We need 160 a year of the beam that joins a drone's hub to a pair of motors at radius 490, measured from the hub's axis, where they lift with up to 90 N. It slides by hand into a 20.75 mm bore from radius 93 to 107 and is gripped by a 20.64 mm split clamp from 138 to 148; a 3 mm pin at radius 97, entering from one side to 9.5 mm from the axis, must set its angle and depth. The motor pod grips it in a 20.64 mm saddle from radius 422 to 445, with a 3 mm pin from below at 433 that also ends 9.5 mm from the axis, and a 14 x 5.2 mm plug must pass inside, through rubber edge bushes about 1.1 mm thick.

The bores suit 13/16 inch tube, so I saw it from 6061-T6 stock, 353 mm long, from radius 90 to 443. A 1 mm wall leaves an 18.6 mm bore. The bushes reduce that to 16.4, and the plug's diagonal is 14.9.

Bending is worst at the clamp: 90 N x 347 mm = 31.2 N m on a modulus of 289 mm³, or 108 MPa. The alloy yields at about 276.

An open slot, 3.1 mm wide, in one wall at the root slides over the hub's pin. Its flanks set the angle and its round end sets the depth. At the other end a 3.03 mm hole through the lower wall takes the pod's pin. It is reamed in a jig that registers in the slot, so the motors stand upright. Both pins end within the wall, clear of the wires.

CAD program (FreeCAD, mm):

```python
"""Arm tube."""

import FreeCAD as App
import Part
from FreeCAD import Vector

MOTOR_R = 490
POD_KEY_X = -57
POD_KEY_HOLE = 3.03
ARM_D, ARM_WALL, ARM_ROOT, ARM_TIP = 20.637, 1, 90, 443
KEY_SLOT = 3.1  # in the tube's root: its flanks set the motors upright, and its end sets their radius
ROOT_KEY_R = 97


def make_arm_tube():
    root = Vector(ARM_ROOT, 0, 0)
    along = Vector(1, 0, 0)
    length = ARM_TIP - ARM_ROOT
    tube = Part.makeCylinder(ARM_D / 2, length, root, along)
    tube = tube.cut(Part.makeCylinder(ARM_D / 2 - ARM_WALL, length, root, along))

    hole = Part.makeCylinder(POD_KEY_HOLE / 2, ARM_D, Vector(MOTOR_R + POD_KEY_X, 0, -ARM_D))
    tube = tube.cut(hole)

    r = KEY_SLOT / 2
    x0 = ARM_ROOT - KEY_SLOT  # open at the root
    a, b = Vector(x0, 0, -r), Vector(ROOT_KEY_R, 0, -r)
    c, d = Vector(ROOT_KEY_R, 0, r), Vector(x0, 0, r)
    slot = Part.Wire([
        Part.LineSegment(a, b).toShape(),
        Part.Arc(b, Vector(ROOT_KEY_R + r, 0, 0), c).toShape(),
        Part.LineSegment(c, d).toShape(),
        Part.LineSegment(d, a).toShape(),
    ])
    return tube.cut(Part.Face(slot).extrude(Vector(0, ARM_D, 0)))


result = make_arm_tube()
Part.show(result)
```
